At the front of a 98 wide sumo robot, this part slides along the ring and gets under the opponent. It lies on a ramp of 25 degrees, bonded with toughened epoxy over the whole of a rebate 98 wide and 0.5 deep; measured down the slope from the rebate's shoulder, the ramp ends at 10.8 and the ring's surface is met at 21, and two openings 11 wide, centred 40.5 each side of the middle, interrupt the shoulder and run on to the ramp's end. The edge may carry 8 N of robot and opponent, head-on blows press the part on the shoulder with 420 N, and 300 a year are needed for indoor use.

The free end is 10.2 long and only 0.5 thick, and it must spring back after every knock, so I take hard 301 strip. It is laser-cut to 98 x 21, and both long edges are ground afterwards.

The front is bevelled on top at 22 degrees down to a sharp edge. Left square, its upper corner would stand ahead of the lower one and form a lip about 0.45 above the ring. The back is bevelled too, but keeps a land 0.2 high that butts on the shoulder: 76 x 0.2 = 15 mm² for 420 N, or 28 MPa.

Two round holes lie over the ramp's openings. Beside these, two T-shaped cut-outs and a middle slot leave 44 of backed width where the support ends. With 8 N at the edge the stress there is 8 x 10.2 x 6/(44 x 0.5²) = 45 MPa, far below what hard strip bears.

CAD program (build123d, mm):

```python
"""Blade."""

import math
from build123d import *

WIDTH = 98
BLADE_T = 0.5  # the blade lies in a rebate of its own thickness, whose shoulder squares it and takes the blows
BLADE_W = 21
BEVEL = 22
HEEL = 0.2  # the back is bevelled too, down to a land that butts on the shoulder
BLADE_HOLE_X, BLADE_HOLE_D = 41.2, 5
TEE_X, TEE_L, TEE_W, TEE_STEM_X = 30, 10.4, 6.2, 27.6  # T-shaped cut-outs
KEY_W, KEY_D = 4.8, 5.8  # width of the tees' stems and of the middle slot, and the bore in that slot
SIDES = (-1, 1)


def both(*points):
    """The points and their mirror images across the middle."""
    return [(s * x, y) for x, y in points for s in SIDES]


def blade_outline():
    """The blade in the flat, about its middle, with the edge toward +y."""
    with BuildSketch() as tee:
        Circle(TEE_L / 2)
        Rectangle(TEE_W, TEE_L, mode=Mode.INTERSECT)
    with BuildSketch() as key:
        Circle(TEE_L / 2)
        Rectangle(TEE_L, KEY_W, mode=Mode.INTERSECT)
    with BuildSketch() as flat:
        Rectangle(WIDTH, BLADE_W)
        with Locations(*both((BLADE_HOLE_X, 0))):
            Circle(BLADE_HOLE_D / 2, mode=Mode.SUBTRACT)
        with Locations(*both((TEE_X, 0))):
            add(tee.sketch, mode=Mode.SUBTRACT)
        with Locations(*both((TEE_STEM_X, 0)), (0, 0)):
            add(key.sketch, mode=Mode.SUBTRACT)
        Circle(KEY_D / 2, mode=Mode.SUBTRACT)
    return flat.sketch


with BuildPart() as blade:
    extrude(blade_outline(), amount=BLADE_T)
    with BuildSketch(Plane.YZ):  # ground bevels
        for s, land in zip(SIDES, (HEEL, 0)):
            run = (BLADE_T - land) / math.tan(math.radians(BEVEL))
            Polygon(*[(s * BLADE_W / 2, land), (s * BLADE_W / 2, BLADE_T), (s * (BLADE_W / 2 - run), BLADE_T)][::s], align=None)
    extrude(amount=WIDTH, both=True, mode=Mode.SUBTRACT)

result = blade.part
```
